This bevel gear turns a jack's upright sleeve. The sleeve's axis and the pinion's axis cross at 90 degrees; that crossing is the datum.

The pinion has 12 teeth, module 2 at the large end, 20 degree pressure angle, 30 degree left-hand spiral, 10 mm face width and +0.3 profile shift. We need 2.5:1 with 0.12 mm of backlash.

Along the sleeve, a 36 mm collar ends 13 mm from the datum and a bearing's inner ring, 43 mm across, begins at 30 mm. The sleeve is 30 mm in diameter there, with a keyway for an 8 x 7 x 16 key centred at 21.5 mm. The gear goes in through a 68 mm bore.

It passes up to 20 N m at 600 rpm. It also carries the jack's axial load from collar to bearing: 10 kN held, 25 kN if the nut hits its stop. It runs in grease. Yearly need: 600.

The ratio gives 30 teeth, with -0.3 profile shift to match the pinion and a right-hand spiral. The outside comes to 60.8 mm, which passes the 68 mm bore.

The gear doubles as a spacer under axial load, so it fills the whole 17 mm from collar to bearing. Its front is dished: the teeth reach forward around the 36 mm collar, while the bore's end face rests on it. After chamfers and keyway about 210 mm² bears there, so 25 kN gives 119 MPa. Behind the teeth a 46 mm hub covers the bearing's inner ring and leaves 4.7 mm over the keyway.

20MnCr5 takes a hard case on the teeth and keeps a tough core. The blank is turned from bar, and the spiral teeth are cut on a five-axis mill, which needs no special cutter head at 600 a year. After hardening, each gear is lapped with its pinion.

The model, in FreeCAD:

```python
"""Jack gear."""

import math
import FreeCAD as App
import Part
from FreeCAD import Vector

SLEEVE_D = 30
SPAN = 30
COLLAR_HALF = 13
HUB_D = 46
GEAR_KEY = (8, 7, 16)
JACK_PAIR = (2, 12, 30, 10)
PRESSURE, SPIRAL, ADDENDUM, DEDENDUM, SHIFT, BACKLASH = 20, 30, 0.85, 1.1, 0.3, 0.12
KEYWAY = {8: (4, 3.3)}  # DIN 6885: depth in shaft and hub by key width
CHAMFER = 0.5

# The gear of a spiral bevel pair: apex at the origin, axis Z, with a tooth on +X
module, small, teeth, width = JACK_PAIR
cone = math.atan2(teeth, small)
heel = module * math.hypot(small, teeth) / 2
toe = heel - width
tip, root = module * (ADDENDUM - SHIFT), module * (-SHIFT - DEDENDUM)


def at(distance, height):
    """Radius and z at a cone distance, and at a height over the pitch cone that is measured at the heel."""
    h = height * distance / heel
    return distance * math.sin(cone) + h * math.cos(cone), distance * math.cos(cone) - h * math.sin(cone)


def half_gap(height):
    """Half the angle of a gap between spherical involutes."""
    pressure = math.atan(math.tan(math.radians(PRESSURE)) / math.cos(math.radians(SPIRAL)))
    base = math.asin(math.sin(cone) * math.cos(pressure))

    def involute(a):
        return math.acos(math.cos(a) / math.cos(base)) / math.sin(base) - math.acos(math.tan(base) / math.tan(a))

    at_pitch = (math.pi / 2 + 2 * SHIFT * math.tan(pressure) + BACKLASH / 2 / module) / teeth
    return at_pitch + involute(cone + math.atan(height / heel)) - involute(cone)


def twist(distance):
    """How far the spiral has turned a gap at that distance from the apex."""
    return math.tan(math.radians(SPIRAL)) * math.log(distance / heel) / math.sin(cone)


def spline(points):
    curve = Part.BSplineCurve()
    curve.interpolate(points)
    return curve.toShape()


def gap_section(distance):
    normal = Vector(math.sin(cone), 0, math.cos(cone))

    def point(height, side):
        r, z = at(distance, height)
        spot = normal * distance
        for _ in range(3):  # tips and roots lie further from the apex than the pitch cone, and so further along the spiral
            turn = side * half_gap(height) + twist(spot.Length) - twist(distance)
            ray = Vector(r * math.cos(turn), r * math.sin(turn), z)
            spot = ray * (distance / ray.dot(normal))
        return spot

    low, high = root + 0.22 * module, tip + 0.1 * module
    left, right = [[point(low + (high - low) * k / 4, side) for k in range(5)] for side in (-1, 1)]
    wire = Part.Wire([
        spline(left),
        Part.Arc(left[-1], point(high + 0.3, 0), right[-1]).toShape(),
        spline(right[::-1]),
        Part.Arc(right[0], point(root, 0), left[0]).toShape(),
    ])
    return wire.rotated(Vector(0, 0, 0), Vector(0, 0, 1), math.degrees(twist(distance)) + 180 / teeth)


def gaps():
    start, end = toe - 2.5, heel * 1.15
    sections = [gap_section(start + (end - start) * k / 4) for k in range(5)]
    gap = Part.makeLoft(sections, True, False, False, 8)
    return [gap.rotated(Vector(0, 0, 0), Vector(0, 0, 1), 360 * k / teeth) for k in range(teeth)]


def blank(bore, front, hub, back):
    """A gear with a dished front and a hub behind."""
    toe_r, toe_z = at(toe, tip)
    heel_r, heel_z = at(heel, tip)
    rim_r, rim_z = at(heel, -3.5 * module)
    dish = toe_r - (front - toe_z) / math.tan(cone)
    section = [
        (bore / 2, front + CHAMFER),
        (bore / 2 + CHAMFER, front),
        (dish, front),
        (toe_r, toe_z),
        (heel_r, heel_z),
        (rim_r, rim_z),
        (hub / 2, rim_z),
        (hub / 2, back - CHAMFER),
        (hub / 2 - CHAMFER, back),
        (bore / 2 + CHAMFER, back),
        (bore / 2, back - CHAMFER),
    ]
    points = [Vector(r, 0, z) for r, z in section]
    face = Part.Face(Part.makePolygon(points + points[:1]))
    return face.revolve(Vector(0, 0, 0), Vector(0, 0, 1), 360)


def hub_keyway(d, key):
    return Part.makeBox(d / 2 + KEYWAY[key[0]][1], key[0], 300, Vector(0, -key[0] / 2, -150))


gear = blank(SLEEVE_D, COLLAR_HALF, HUB_D, SPAN)
gear = gear.cut(hub_keyway(SLEEVE_D, GEAR_KEY))
result = gear.cut(gaps())
Part.show(result)
```
